An unmanned aircraft of 25 kg hangs level under its parachute on two cords. This part anchors the rear one.
- It stands on the rear face of a 4 mm plywood frame. Datum: the fuselage centreline, 20 mm below the skin's outer top.
- The frame's top edge is 18 mm above the datum.
- Below, the tail boom's round socket, 54 mm in diameter, stands out behind the frame. Its top is 10 mm below the datum.
- Above it the skin has a slot 18.8 mm wide.
- The cord is 4 mm HMPE, spliced round an eye. The eye must be wholly outside the skin and must not cut the cord.
- Load: 820 N, three parts up to one part forward.
- Outdoors, in rain. 40 pieces a year.

The pull splits into 778 N up and 259 N forward. The forward part bends the plate over the frame's top edge, so the head is kept low. The eye's centre is 29 mm up, which puts the lower edge of its 8 mm hole 5 mm outside the skin.

From the frame's edge to the eye is 11 mm. On a neck 18 mm wide and 3 mm thick this gives 259 × 11 / 27 = 105 MPa, and the upward pull adds 14. 6061-T6 yields at about 275, so 3 mm sheet will do.

The blank is laser cut. The eye is drilled and bevelled by 1 mm on both sides, and tumbling rounds the other edges for the cord. The foot widens to 42 mm for two M5 screws, 24 mm apart, through the frame. It ends 9 mm below the datum, 1 mm clear of the boom's socket. The 18 mm head passes the slot with 0.4 mm each side.

The model, in CadQuery:

```python
"""Bridle plate."""

import cadquery as cq

CLEAR = {2.2: 2.4, 2.9: 3.2, 3: 3.4, 4: 4.5, 5: 5.5, 6: 6.6}  # clearance holes
EYE_D, EYE_BEVEL = 8, 1
thick, screws, eye, r = 3, 12, 29, 9  # heights count up from the datum
foot = [(21, -9, 5), (21, 5, 4), (9, 13, 3)]

(x0, y0, _), (x1, y1, _), (x2, y2, _) = foot

# A plate with a round head, whose eye is bevelled on both sides for the cord.
plate = (
    cq.Workplane("XY")
    .moveTo(-x0, y0)
    .lineTo(x0, y0)
    .lineTo(x1, y1)
    .lineTo(x2, y2)
    .lineTo(r, eye)
    .threePointArc((0, eye + r), (-r, eye))
    .lineTo(-x2, y2)
    .lineTo(-x1, y1)
    .close()
    .extrude(thick / 2, both=True)
)

for x, y, radius in foot:
    plate = (
        plate.edges("|Z")
        .filter(lambda e: abs(abs(e.Center().x) - x) < 0.01 and abs(e.Center().y - y) < 0.01)
        .fillet(radius)
    )

top = cq.Plane(origin=(0, 0, thick / 2))
plate = plate.copyWorkplane(cq.Workplane(top)).pushPoints([(-screws, 0), (screws, 0)]).hole(CLEAR[5])
plate = plate.copyWorkplane(cq.Workplane(top)).pushPoints([(0, eye)]).hole(EYE_D)

result = plate.edges(
    cq.selectors.BoxSelector((-1, eye - 1, -thick), (1, eye + 1, thick))
).chamfer(EYE_BEVEL)
```
